An ultrasonic beacon in a housing of about 0.15 kg must stand above everything else on a mobile robot, and this part carries it from the deck. With the deck's top as datum, a camera nearby ends 430 mm up, the beacon's housing reaches 20 mm below the part's upper end and its aerial 65 mm above it, and the whole may not pass 700 mm; the deck has a 5.5 mm hole on the part's axis, reached from below, and slots for M5 nuts 22.5 mm to either side, while the housing is made to fit the upper end and is held by one central M5 screw. Students will grab it, so allow 50 N sideways at the top, on 100 robots a year used in the dry.

Stock 20 x 20 mm slotted profile in 6063-T6 needs only sawing, tapping and anodising. Its slots take corner brackets at the foot, and their other legs land on the deck's slots 22.5 mm away.

I cut it 507 mm long. The housing's lowest edge is then 487 mm up, 57 mm above the camera, so the sound has a free path. The aerial's tip comes to 572 mm, well inside the limit.

A 50 N pull at the top gives 50 × 507 = 25 N m at the deck. The section has about 7,460 mm⁴, or 746 mm³, so the stress is 34 MPa, and the top moves 4 mm. A heavier profile isn't needed.

The profile's own bore, 4.2 mm, is the right size for tapping M5. Both ends are threaded 14 mm deep: the lower takes a screw through the deck from below, the upper the housing's screw.

The model, in build123d:

```python
"""Rear mast."""

from build123d import *

SLOT_6 = (6.2, 1.8, 11, 3.1, 6.1, 5.4)
POLE_W = 20
POLE_L = 507
POLE_BORE = 4.2
POLE_TAP_L = 14


def t_slot(sizes):
    """A T-slot whose mouth is at the origin and looks toward +y."""
    mouth, lip, width, straight, depth, floor = sizes
    half = [(mouth / 2, 0), (mouth / 2, -lip), (width / 2, -lip), (width / 2, -straight), (floor / 2, -depth)]
    with BuildSketch() as slot:
        Polygon(*[(-x, y) for x, y in half], *reversed(half), align=None)
    return slot.sketch


def post_section(width, slot, bore):
    with BuildSketch() as section:
        RectangleRounded(width, width, width / 15)
        with PolarLocations(0, 4), Locations((0, width / 2)):
            add(t_slot(slot), mode=Mode.SUBTRACT)
        Circle(bore / 2, mode=Mode.SUBTRACT)
    return section.sketch


with BuildPart() as mast:
    extrude(post_section(POLE_W, SLOT_6, POLE_BORE), POLE_L)
    with Locations(Pos(0, 0, POLE_L), Rot(180, 0, 0)):  # M5 in each end
        Hole(5 / 2, POLE_TAP_L)

result = mast.part
```
